- Drives one axle of a magnetic crawler and must hold it still with the motor off.
- Worm wheel: bronze, 52 teeth for a right-hand worm, module 1, 20° pressure angle, 55 mm across, throated to 54 mm at the middle of its width; its axis is 35 mm from the worm's. One worm turn moves it one tooth.
- Datum: the plane through the wheel's axis, measured outward along the worm shaft.
- Shaft: 10.01 mm, with a 3 mm cross hole at 13 for a spring pin 14 mm long.
- Thrust bearing: inner-ring face at 17.5, ring 10 to 15.1 mm across. The worm pushes directly on it.
- Thrust: 350 N on the climb, 3,300 N in a snag, outward or inward. Inward thrust must pass into the shaft, which has a like bearing at its other end.
- About 160 rpm, both directions, in MoS2 grease.
- 1,000 a year.

One tooth per turn means a single start with a lead of 3.14 mm. The wheel's pitch radius is 26 mm, which leaves 9 for the worm: an 18 mm pitch diameter. The lead angle is 3.2°, so the drive holds when friction exceeds 0.056.

The wheel's throated rim crosses the pitch line over 14.6 mm, and the thread is 20 long. Its root is 15.5 mm across, leaving 2.7 mm of wall over the bore.

Thread and hub are one piece of C45, so outward thrust reaches the bearing without loading the pin. Inward thrust does load it, with 3,300 N, and so does the torque that turns the worm against that thrust: 4.8 N m at a friction of 0.1, or 1 kN across the pin. Together they make 3.4 kN against about 6.3 kN in double shear. The 15 mm hub lies just below the thread root, which lets the tool run out. Its end narrows to 13 mm and touches only the inner ring: 3,300 N on 44 mm² is 75 MPa.

Hub, bore and thread are turned in one set-up. The thread is then hardened and polished against the bronze, and the bore ground to 10.03 mm.

The model, in CadQuery:

```python
"""Worm, right-hand. z runs outward from the thread's inner end, which lies 10 inward of the plane through the wheel's axis."""

from math import pi, radians, tan
import cadquery as cq

PRESSURE_ANGLE = 20


def tand(angle):
    return tan(radians(angle))


AXLE_X = 81.5
WORM_WHEEL_MODULE = 1
BODY_L = 230
END_WALL = 7
WORM_PITCH_D, WORM_L, WORM_LEAD, WORM_HUB_D, WORM_PIN_Z = 18, 20, pi * WORM_WHEEL_MODULE, 15, 23
WORM_ROOT_D, WORM_TIP_D = WORM_PITCH_D - 2.5 * WORM_WHEEL_MODULE, WORM_PITCH_D + 2 * WORM_WHEEL_MODULE
PIN_D = 3
BEARING_7000 = (10, 15.1, 26, 8)
WORM_SHAFT_D = BEARING_7000[0] + 0.01  # m5
WALL_X = BODY_L / 2 - END_WALL
SHIM_T = 1
SUPPORT_T = BEARING_7000[3]
SUPPORT_X = WALL_X - SHIM_T - SUPPORT_T
WORM_END = SUPPORT_X - AXLE_X + WORM_L / 2
WORM_GAP = WORM_LEAD / 2 + 0.06  # at the pitch diameter

root, tip = WORM_ROOT_D / 2, WORM_TIP_D / 2 + 0.2
flank = [(r, WORM_GAP / 2 + (r - WORM_PITCH_D / 2) * tand(PRESSURE_ANGLE)) for r in (root, tip)]
helix = cq.Wire.makeHelix(WORM_LEAD, WORM_LEAD, WORM_PITCH_D / 2)
turn = (
    cq.Workplane("XZ")
    .polyline(flank + [(r, -z) for r, z in reversed(flank)])
    .close()
    .sweep(helix, isFrenet=True)
)

worm = (
    cq.Workplane("XY")
    .circle(WORM_TIP_D / 2)
    .extrude(WORM_L)
    .union(cq.Workplane("XY").circle(WORM_HUB_D / 2).extrude(WORM_END))
    .faces(">Z")
    .edges()
    .chamfer(1)
    .cut(cq.Workplane("XY").circle((WORM_SHAFT_D + 0.02) / 2).extrude(WORM_END))
    .faces("<Z or >Z")
    .edges(cq.selectors.RadiusNthSelector(0))
    .chamfer(0.3)
)
for k in range(-4, 4):
    worm = worm.cut(turn.translate((0, 0, WORM_L / 2 + k * WORM_LEAD)))

pin_hole = (
    cq.Workplane("YZ", origin=(0, 0, WORM_PIN_Z))
    .circle(PIN_D / 2)
    .extrude(WORM_HUB_D, both=True)
)

result = worm.cut(pin_hole)
```
